A vacuum pump's scroll orbits on a crank 6 mm off the shaft axis at 1,800 rpm. Design the weight that balances it, inside a bellows. Datum: the weight's rear hub face; z runs toward the scroll.

- Unbalance: 20–24 kg·mm, opposite the crank.
- Shaft: 29.99 mm diameter, with a 44 mm collar at z 19. A key 8 mm wide and 16 long, centred at z 10, stands 3 mm out on the crank's side.
- A wave spring, 30.5/39 mm, presses on the rear face with 250 N.
- Fixed housing hub: 78 mm diameter, ending at z -3.
- Scroll boss with its screw heads: 72 mm diameter, centred on the crank, from z 23.8 forward.
- Scroll back: z 61.
- Bellows: 110 mm inside, its centre displaced toward the crank by 3 mm at z 0, rising to 6 mm at z 55.
- Air, about 70 °C. 4,000 needed yearly.

Room is scarce, so density matters: cast iron puts the required unbalance where aluminium could not. A sand casting gives the stepped shape, and only the bore, keyway and hub faces need machining.

The weight is a half disc of 47.8 mm radius on a 19 mm hub. Forward of the hub it continues to z 55 as a crescent round the scroll's boss, with 1.5 mm clearance. Backward, a 12 mm skirt reaches over the fixed hub, 1.8 mm away. Together they give about 3.06 × 10⁶ mm⁴ × 7.2 × 10⁻⁶ kg/mm³ = 22 kg·mm, or some 780 N at speed.

The 1.5° casting draft narrows the front end to about 46.4 mm radius, just where the bellows comes closest at 49 mm. The bore is 0.03 mm smaller than the shaft, so the weight goes on warm and cannot rattle on its key.

The part in CadQuery (millimetres):

```python
"""Counterweight."""

from math import radians, tan
import cadquery as cq

DRAFT = 1.5
HUB_END = -103
HUB_R = 39
BEARINGS = {7205: (25, 33.6, 52, 15), 3305: (25, 36.8, 62, 25.4), 6206: (30, 40.2, 62, 16)}
SLIP = 0.01
FRONT_JOURNAL_R = (BEARINGS[6206][0] - SLIP) / 2
THROW = 6
BOSS_R = 36
PRELOAD = 3
COLLAR, WEIGHT_R, WEIGHT_END, WEIGHT_SKIRT, WEIGHT_GAP = (-81, -77), 47.8, -45, 13, 1.5
FRONT_KEY = (-90, 16, 8, 7, 4)


def slope(length, angle=DRAFT):
    return length * tan(radians(angle))


def peg(at, r, length, angle=DRAFT):
    """A drafted boss or core pin that narrows from its base along Z."""
    return (
        cq.Workplane("XZ")
        .polyline([(0, 0), (r, 0), (r - slope(abs(length), angle), length), (0, length)])
        .close()
        .revolve(360, (0, 0, 0), (0, 1, 0))
        .translate(at)
    )


def keyed_bore(d, key, play, length):
    """A bore with its keyway, which lies on the crank's side."""
    keyway = cq.Workplane("XY").box(
        key[2] + 2 * play, d / 2 + key[3] - key[4] + 0.3, length, centered=(True, False, False)
    )
    return cq.Workplane("XY").circle(d / 2 + play).extrude(length).union(keyway)


WEIGHT_X, WEIGHT_BORE = HUB_END + PRELOAD, 2 * FRONT_JOURNAL_R - 0.03  # it goes on warm
WEIGHT_HUB = COLLAR[0] - WEIGHT_X


def counterweight_casting():
    skirt_r = HUB_R + 1.7
    skirt = (
        cq.Workplane("XY", origin=(0, 0, 1))
        .moveTo(-WEIGHT_R, 0)
        .threePointArc((0, -WEIGHT_R), (WEIGHT_R, 0))
        .lineTo(skirt_r, 0)
        .threePointArc((0, -skirt_r), (-skirt_r, 0))
        .close()
        .extrude(-WEIGHT_SKIRT, taper=DRAFT)
    )
    body = (
        cq.Workplane("XY", origin=(0, 0, 1))
        .moveTo(-WEIGHT_R, 0)
        .threePointArc((0, -WEIGHT_R), (WEIGHT_R, 0))
        .lineTo(24, 0)
        .threePointArc((0, 24), (-24, 0))
        .close()
        .extrude(WEIGHT_END - WEIGHT_X - 1, taper=DRAFT)
    )
    return (
        body.union(skirt)
        .cut(peg((0, THROW, WEIGHT_HUB - 1), BOSS_R + WEIGHT_GAP, 50, -DRAFT))
        .union(peg((0, 0, WEIGHT_HUB - 1), 22, 1, 5))
        .union(peg((0, 0, 1), 20, -1, 5))
    )


weight = counterweight_casting().cut(keyed_bore(WEIGHT_BORE - 0.04, FRONT_KEY, 0.02, WEIGHT_HUB))

result = weight
```
